A bench shaker for one microplate weighs 2.5 kg and stands on four of these feet, 71 mm from its centre; each holds the flat underside of the case 10.5 mm above the bench, and the unit may neither sway nor walk. With a heavy plate at 1,200 rpm the load on a foot swings between about 1 and 11 N, twenty times a second, and with an empty tray 1.1 N pulls it sideways, on a bench that may be wet with spills or 70% ethanol. On the foot's axis an 8 mm sleeve comes down from the case and ends 4.5 mm below it on a washer, 12 mm across and 1 mm thick, with a screw head 3.1 mm high beneath; the case is flat for 13 mm around that axis, and we need 12,000 feet a year.

The foot must grip without letting the unit sway, so it is pressed from NBR at 80 Shore A, hard for a rubber foot. It is 20 mm across and 10.5 mm high.

The upper 5 mm is a web, whose 7.8 mm hole stretches over the 8 mm sleeve. The sleeve stops the washer 4.5 mm below the case, so the web is always squeezed by 0.5 mm, however hard the screw is tightened.

Below the web, a 12.5 mm recess clears the washer by 0.25 mm all round. Washer and screw head end 4.5 + 1 + 3.1 = 8.6 mm below the case, which leaves 1.9 mm above the bench. Only the rim touches down. It is 3.75 mm thick, rounded by 2 mm at its outer edge, and cut by six notches 2 mm wide and 3 mm high.

The mould parts at the top face, so any flash lies up against the case and not on the bench.

CAD program (build123d, mm):

```python
"""Foot. 80 Shore A, so that the unit does not sway on it at top speed."""

from build123d import *

UP = (Align.CENTER, Align.CENTER, Align.MIN)
SEAM_Z = 20.5
BASE_H = 10
FOOT_D, FOOT_H, FOOT_NOTCHES = 20, SEAM_Z - BASE_H, 6
FOOT_WEB = 5
SLEEVE_D = 8
WASHER_D = 12

with BuildPart() as foot:
    Cylinder(FOOT_D / 2, FOOT_H, align=UP)
    fillet(foot.edges().sort_by(Axis.Z)[0], 2)
    Cylinder(WASHER_D / 2 + 0.25, FOOT_H - FOOT_WEB, align=UP, mode=Mode.SUBTRACT)
    Hole(SLEEVE_D / 2 - 0.1)  # stretched over the sleeve
    with PolarLocations(FOOT_D / 2, FOOT_NOTCHES, 30):
        Box(10, 2, 3, align=UP, mode=Mode.SUBTRACT)

result = foot.part
```
